Each of a satellite's two 4 GHz transmitting antennas needs a horn that throws an oval beam, about 25 by 40 degrees at half power, onto its reflector; two a year. The horn bolts to a flat plate with a 54 mm round waveguide opening, held by four M4 screws that come from behind on a 70 mm circle and reach 6 mm past the plate, and it may stand up to 190 mm in front of it. Seen from the front, the long axis of the horn's mouth lies 10 degrees anticlockwise of a pair of opposite screws. A thin cap slips over the mouth with 0.2 mm a side and closes it, so air must get out during the ascent without letting radio power escape, and the inside must conduct.

An oval beam needs an oval mouth. With a 75 mm wavelength, 70 × 75 / 219 gives 24 degrees and 70 × 75 / 131 gives 40, so the mouth is 219 × 131 mm inside. Going from a round guide to that oval rules out turning and spinning; for two pieces a year I have it investment cast in aluminium A356, with a 2.5 mm wall that thins to 2.1 mm where the flare is steepest.

The 54 mm bore runs straight for 25 mm, widens to the oval at 150 mm and stays parallel to 168 mm, which gives the cap a straight seat. A casting this wide can come out 1 mm off, too much for the cap's 0.2 mm a side, so the outside of these last 18 mm is cast 1 mm thicker and milled to 224 × 136 mm. The flange is 84 mm across and 12 mm thick, deep enough for the screws' threads, and is ground flat where it meets the plate.

A 4.5 mm vent pierces the straight throat 19 mm up, clear of the flange. So small a hole passes nothing below about 39 GHz. The casting stays bare.

The model, in build123d:

```python
"""Feed horn."""

import math
from build123d import *

VENT = 4.5  # lets the air out in the ascent; 4 GHz is far below its cut-off
FEED_VENT_Z = 19
FEED_L = 170
FEED_MOUTH = (112, 68)
FEED_WALL = 2.5
GUIDE_4GHZ = 54
FEED_FLANGE_R = 42
FEED_FLANGE_T = 12
FEED_BOLTS = (35, 4, 80)
FOIL = 2
ON = (Align.CENTER, Align.CENTER, Align.MIN)


def polar(radius, angle):
    return radius * math.cos(math.radians(angle)), radius * math.sin(math.radians(angle))


def circle_of(radius, number, first):
    return [polar(radius, first + 360 * k / number) for k in range(number)]


def radial(azimuth, radius, z):
    return Rot(0, 0, azimuth) * Pos(radius, 0, z) * Rot(0, 90, 0)


drilled = True

with BuildPart() as horn:
    Cylinder(FEED_FLANGE_R, FEED_FLANGE_T, align=ON)
    for wall, mode in ((FEED_WALL, Mode.ADD), (0, Mode.SUBTRACT)):
        throat, mouth = (GUIDE_4GHZ / 2 + wall,) * 2, [r - FEED_WALL + wall for r in FEED_MOUTH]
        for z, radii in ((0, throat), (25, throat), (FEED_L - 20, mouth), (FEED_L - FOIL, mouth)):
            with BuildSketch(Plane.XY.offset(z)):
                Ellipse(*radii)
        loft(ruled=True, mode=mode)
    fillet(horn.edges().filter_by_position(Axis.Z, FEED_FLANGE_T - 0.1, FEED_FLANGE_T + 0.1).sort_by(SortBy.LENGTH)[-2], 1.5)
    if drilled:
        with Locations(*circle_of(*FEED_BOLTS)):
            Cylinder(4 / 2, FEED_FLANGE_T, align=ON, mode=Mode.SUBTRACT)
        with Locations(radial(-90, 0, FEED_VENT_Z)):
            Cylinder(VENT / 2, FEED_FLANGE_R, align=ON, mode=Mode.SUBTRACT)

result = horn.part
```
